A toothed belt, 15 mm wide, runs on a small pulley at the output of a press unit's reducer, and the pulley has no flange at its rear, where the belt slides on. One part, 300 a year, must keep the belt from running off there and also clamp the pulley, with the bearings in front of it, against the shaft's shoulder; it comes off whenever the belt is changed. The pulley has a 10 mm bore and 17 mm wide teeth, 21.1 mm across, and the belt's back runs at 24.6 mm diameter; the shaft ends 0.5 mm inside the pulley's end face and has an M3 thread on its axis, the case's walls are at least 18 mm from that axis and its lid is 16 mm behind the pulley, and the whole turns at up to 1,130 rpm in a dry, closed case.

One plain disc can do both jobs, because the shaft stops 0.5 mm short of the pulley's face. A flat washer then bears on the pulley alone, and the screw's whole pull goes into the clamped row.

The diameter is 28 mm, which stands (28 - 24.6)/2 = 1.7 mm above the belt's back and stays well inside the 18 mm radius of the case. The outer edge on the belt's side has a 0.5 mm chamfer, so that a belt drifting sideways meets no sharp corner. The hole is 3.4 mm, for the M3 screw, and the thickness is 2 mm.

It is turned from C45 bar. The face that clamps the pulley is cut first, in the same chucking as the outside, so that the rim runs true beside the belt. Tumbling takes off the burrs, and blackening is enough protection in a dry case.

The model, in CadQuery:

```python
"""End washer. It clamps the motor pulley, and is its rear flange."""

import cadquery as cq

CLEAR = {2.5: 2.9, 3: 3.4, 4: 4.5, 5: 5.5, 8: 9}
PULLEY_RIM_D = 28
END_WASHER_T = 2
END_WASHER_EDGE = 0.5

washer = (
    cq.Workplane("XZ")
    .circle(PULLEY_RIM_D / 2)
    .extrude(-END_WASHER_T)
    .faces("<Y")
    .edges()
    .chamfer(END_WASHER_EDGE)
    .faces("<Y")
    .workplane()
    .hole(CLEAR[3])
)

result = washer
```
